- Drives the 4:1 output stage of a planetary gearbox with a fixed 72-tooth ring. It is carried by the previous stage's floating carrier.
- Datum: end of the carrier's boss, z = 0, positive into the carrier.
- Carrier hole: splined, 24 teeth of module 0.6, 20°, 13.5 mm inside and 14.4 mm outside diameter, 6 long.
- Planets: three, 24 teeth, on radius 14.4, from z = -14.9 to -0.9.
- End stops on the axis: output cage floor at z = -15.5, input sun's pad at z = 5.9. Sun and carrier together need 0.6 mm of end play between them.
- The sun enters through an 18 mm bore.
- Torque: 7.5 Nm lasting, 15 Nm peak, at 600 rpm.
- Output backlash counts, so this mesh should run close.
- 3,000 yearly, in grease.

For 4:1 the sun needs 72/3 = 24 teeth, so its pitch circle is 14.4 mm. Each planet takes 7,500/3/7.2 = 347 N. Over 14 mm of contact that gives about 880 MPa on the flanks before load factors, which calls for case-hardened 20MnCr5.

The carrier's spline has the form of the sun's own teeth, so one hobbing pass cuts gear and shank together. The shank's teeth are cut down to 14.43 mm and press 0.03 mm tight into the hole, which centres the sun. The flanks carry the torque. Tolerances could eat most of that 0.03 mm, so a plain shank could slip at 15 Nm.

The gear is 15 mm long with a 0.3 mm thrust pad, and the shank 5.5 mm. Together that is 20.8 mm between stops 21.4 mm apart, which leaves the 0.6 mm of play. As the sun floats and finds its own centre, its teeth are thinned by only 0.01 mm.

The part in FreeCAD (millimetres):

```python
"""Second sun."""

import math
import FreeCAD as App
import Part
from FreeCAD import Vector

EDGE, LEAD = 0.3, 0.5  # broken edges, lead-in chamfers
MODULE, PRESSURE_ANGLE = 0.6, 20
THINNING = 0.025  # off each tooth; that of both gears is the backlash of a mesh
SUN_THINNING = {1: THINNING, 2: 0.01}  # the second sun floats, so it can mesh closer
SUN_TEETH = {1: 18, 2: 24}
SUN_W = {1: 7.8, 2: 15}  # leaves the first carrier 0.6 of end play
PIP_D, PIP_H = 6, 0.3  # thrust pad on each sun's end
CENTRE_D = 2.5  # 60 degree centre holes, for hobbing and grinding
SHANK_D, SHANK_L = {1: 8, 2: MODULE * SUN_TEETH[2]}, {1: 6, 2: 5.5}  # the second sun's teeth run on along its shank as a spline
SHANK_PRESS = {1: 0.04, 2: 0.03}  # the first sun's plain shank drives by its grip alone
RELIEF_W, RELIEF_DEPTH = 1, 0.3  # at ground shoulders
CAGE_L = {1: 14, 2: 22}


def tan(degrees):
    return math.tan(math.radians(degrees))


def half_section(*corners):
    """The face of a turned piece, from corners (diameter, z) or (diameter, z, chamfer)."""
    points = [Vector(d / 2, 0, z) for d, z, *_ in corners]
    section = []
    for k, (_, _, *size) in enumerate(corners):
        if size:
            for neighbour in (points[k - 1], points[(k + 1) % len(points)]):
                section.append(points[k] + (neighbour - points[k]).normalize() * size[0])
        else:
            section.append(points[k])
    return Part.Face(Part.makePolygon(section + section[:1]))


def centre_depth(d):
    """Depth of a 60 degree centre hole."""
    return d / 2 / tan(30)


def involute_teeth(teeth, thinning, root, low, high, tip):
    """A toothed outline with a tooth on +x. The flanks run from low to high, the arcs between them pass root and tip (modules from the pitch circle)."""
    pitch_r, angle = MODULE * teeth / 2, math.radians(PRESSURE_ANGLE)

    def point(height, turn):
        r, a = pitch_r + height * MODULE, math.radians(turn)
        return Vector(r * math.cos(a), r * math.sin(a), 0)

    def half_tooth(height):
        roll = math.acos(min(1, pitch_r * math.cos(angle) / (pitch_r + height * MODULE)))
        return math.degrees((math.pi * MODULE / 2 - thinning) / (2 * pitch_r) + math.tan(angle) - angle - math.tan(roll) + roll)

    def spline(points):
        curve = Part.BSplineCurve()
        curve.interpolate(points)
        return curve.toShape()

    heights, step = [low + (high - low) * k / 6 for k in range(7)], 360 / teeth
    edges = []
    for turn in (k * step for k in range(teeth)):
        rising = [point(h, turn - half_tooth(h)) for h in heights]
        falling = [point(h, turn + half_tooth(h)) for h in reversed(heights)]
        edges += [
            spline(rising),
            Part.Arc(rising[-1], point(tip, turn), falling[0]).toShape(),
            spline(falling),
            Part.Arc(falling[-1], point(root, turn + step / 2), point(low, turn + step - half_tooth(low))).toShape(),
        ]
    return Part.Face(Part.Wire(edges))


def spur_outline(teeth, thinning):
    return involute_teeth(teeth, thinning, -1.25, -1, 1, 1)


def tip_diameter(teeth):
    return MODULE * (teeth + 2)


stage = 2

shank, top, width, centre = SHANK_D[stage] + SHANK_PRESS[stage], SHANK_L[stage], SUN_W[stage], centre_depth(CENTRE_D)
blank = tip_diameter(SUN_TEETH[stage]) + 2 * EDGE
relief = shank - 2 * RELIEF_DEPTH
gear = half_section(
    (0, -width - PIP_H + centre), (CENTRE_D, -width - PIP_H), (PIP_D, -width - PIP_H), (PIP_D, -width), (blank, -width, 2 * EDGE), (blank, 0),
    (relief, 0), (relief, RELIEF_W), (shank, RELIEF_W), (shank, top, LEAD), (CENTRE_D, top), (0, top - centre),
).revolve(Vector(0, 0, 0), Vector(0, 0, 1), 360)

outline = spur_outline(SUN_TEETH[stage], SUN_THINNING[stage])
length = Vector(0, 0, CAGE_L[stage])
teeth = outline.extrude(length).fuse(outline.translated(-length).extrude(length))
gear = gear.common(teeth).removeSplitter()

result = gear
Part.show(result)
```
